- Job: outer support of a rocker's pivot in an automated vehicle. A side rib on the far side of the rocker supports the pins' other ends.
- Datum: pivot axis; x to the rear, z up.
- Pins: 25 mm, at (0, 0) and (-80, +32). Each pin's head is kept by an M5 screw 18 mm below its axis.
- Chassis floor: 12 mm thick, top at z -43, with a slot of 40.5 x 15.5 mm centred at x -20.
- An electronics tray stands on two M5 posts at x -54 and +20, seated at z +65.
- Room: a moving spring seat reaches back to x -106 between z -30 and -18, and travels 7 mm up and down. A castor sweeps forward to x +40.
- Load: 5 kN down on the pivot in the worst stop, half of it here, and 1.1 kN fore and aft.
- Indoors. 400 a year.

The plate must hold two pins in line with a rib that is already part of the chassis, so it is welded in and the pin holes are reamed through both afterwards.

I cut it by laser from 15 mm S235, which fills the floor slot's width. Half the load gives 2500 / (25 × 15) = 7 MPa under the pin. The thickness also leaves room for M5 threads in the top edge, where the tray posts screw in.

A 40 mm tab, 11 mm deep, locates the plate and stays 1 mm short of the floor's underside. The front edge stands at x -104 and slants back below the second pin, which leaves about 7 mm beside the spring seat at the top of its travel. The rear edge ends at x +30, clear of the castor. Two tapped holes take the keeper screws. The weldment is powder coated.

The part in CadQuery (millimetres):

```python
"""Pivot cheek, drawn lying flat: x runs to the rear from the drive wheels' axle, y up from the ground, z through the thickness. The pivot axis is at x 275, y 80."""

import math
import cadquery as cq

FLOOR_Z = 37
FLOOR_T = 12
RIB_T = 15
RIB_Z = 145
TAB = 40
RIB_END = 305
CHEEK_TAB = 255
PIVOT_X, PIVOT_Z, PIN_D, KEEPER_R = 275, 80, 25, 18  # the side pivots lie well aft, for they are the rear tipping line; springs give the wheels their grip
SIDE_BUFFER = (-80, 32)  # from the pivot
CHEEK_POST_XS = (221, 295)
PITCH = {3: 0.5, 4: 0.7, 5: 0.8, 6: 1, 8: 1.25, 10: 1.5, 12: 1.75}


def tan(degrees):
    return math.tan(math.radians(degrees))


def blind(d, depth, place):
    """A blind tapped hole into -y of its place. A tap drill goes three pitches past the thread."""
    core, past = d - PITCH[d], 3 * PITCH[d]
    return (
        cq.Workplane("XY", origin=place)
        .polyline([(0, 0), (d / 2, 0), (d / 2, -depth), (core / 2, -depth), (core / 2, -depth - past), (0, -depth - past - core / 2 * tan(20))])
        .close()
        .revolve(360, (0, 0, 0), (0, 1, 0))
    )


SIDE_PINS = [(PIVOT_X, PIVOT_Z), (PIVOT_X + SIDE_BUFFER[0], PIVOT_Z + SIDE_BUFFER[1])]  # the pivot, and the pin in the buffer

x, z = SIDE_PINS[1]
cheek = (
    cq.Workplane("XY")
    .polyline([(x - 10, FLOOR_Z), (RIB_END, FLOOR_Z), (RIB_END, RIB_Z), (x - 24, RIB_Z), (x - 24, z - 30)])
    .close()
    .extrude(RIB_T / 2, both=True)
    .edges("|Z")
    .edges("<X")
    .fillet(15)
)

# The tab stands in a slot of the floor plate.
tab = cq.Workplane("XY").box(TAB, FLOOR_T - 1, RIB_T).translate((CHEEK_TAB, FLOOR_Z - (FLOOR_T - 1) / 2, 0))
cheek = cheek.union(tab)

# A cheek takes the keeper screws too.
cheek = (
    cheek.faces(">Z")
    .workplane(origin=(0, 0, 0))
    .pushPoints(SIDE_PINS)
    .hole(PIN_D)
    .faces(">Z")
    .workplane(origin=(0, 0, 0))
    .pushPoints([(px, py - KEEPER_R) for px, py in SIDE_PINS])
    .hole(5)
)

for post_x in CHEEK_POST_XS:
    cheek = cheek.cut(blind(5, 11, (post_x, RIB_Z, 0)))

result = cheek
```
